Each load roller of a pallet truck turns on a pin held between two rocker plates. Please design that pin.

Take the roller's middle as datum. The roller is 60 mm wide and has a 6204 bearing (20 x 47 x 14 mm) flush with each side. A 2 mm shim ring of 20 mm bore lies outside each bearing. The rocker plates follow, 10 mm thick, with reamed 16 mm holes. The inner plate keeps its pins for good. The outer one must come off by hand once its M5 set screws, which press on the pin from the plate's end, are loosened; the roller then slides off.

The roller carries 3.5 kN; allow double for sills. It runs close to a dusty floor. Four per truck, 1,600 a year.

The stack of roller and shims is 64 mm wide, so the pin has a 64 mm body between two shoulders, and the shoulders set the rockers' distance. Each end is 10 mm long, flush with its plate.

The body is 19.98 mm, a sliding fit in the bearings, so a roller changes without a puller. The two ends differ: 16.04 mm is pressed into the inner rocker, and 15.97 mm slips into the outer one, where the set screw holds it. Chamfers lead both ends in.

At 7 kN each bearing passes on 3.5 kN, 14 mm from the middle of its rocker. That is 49 N m, and on a 20 mm section about 62 MPa. Strength is ample; I choose heat-treated 42CrMo4 because the slip fits rub and a set screw presses on the end. The pin is turned from bar, its parted end is stepped in a collet, and it is blackened.

The model, in build123d:

```python
"""Roller pin."""

from functools import cache
from build123d import *

ROLLER_W = 60
PIN_D = 20
ROLLER_SHIM = 2
ROCKER_T = 10
PIN_END_D = 16


def rounded(points, r):
    """A closed outline with round corners; a point's third number is its own radius."""
    with BuildSketch(mode=Mode.PRIVATE) as outline:
        turning = sum(a[0] * b[1] - b[0] * a[1] for a, b in zip(points, points[1:] + points[:1]))
        Polygon(*[p[:2] for p in (points if turning > 0 else points[::-1])], align=None)
        for p in points:
            if radius := p[2] if len(p) > 2 else r:
                fillet(outline.vertices().sort_by_distance((*p[:2], 0))[0], radius)
    return outline.sketch


def turned(profile):
    """Half section, in radius and height, of a piece that is round about z."""
    return Plane.XZ * rounded(profile, 0)


ROCKER_Y = ROLLER_W / 2 + ROLLER_SHIM


def pin_end(r, way):
    """Half of a roller pin, from its end inward."""
    end = ROCKER_Y + ROCKER_T
    return [(x, way * z) for x, z in ((0, end), (r - 0.8, end), (r, end - 1), (r, ROCKER_Y), (PIN_D / 2 - 0.5, ROCKER_Y), (PIN_D / 2 - 0.01, ROCKER_Y - 0.5))]


ROLLER_PIN = [*pin_end(PIN_END_D / 2 - 0.015, 1), *pin_end(PIN_END_D / 2 + 0.02, -1)[::-1]]  # pressed into the inner rocker; the outer one slips on, and set screws hold it


@cache
def make_roller_pin():
    with BuildPart() as pin:
        revolve(turned(ROLLER_PIN), Axis.Z)
    return pin.part


result = make_roller_pin()
```
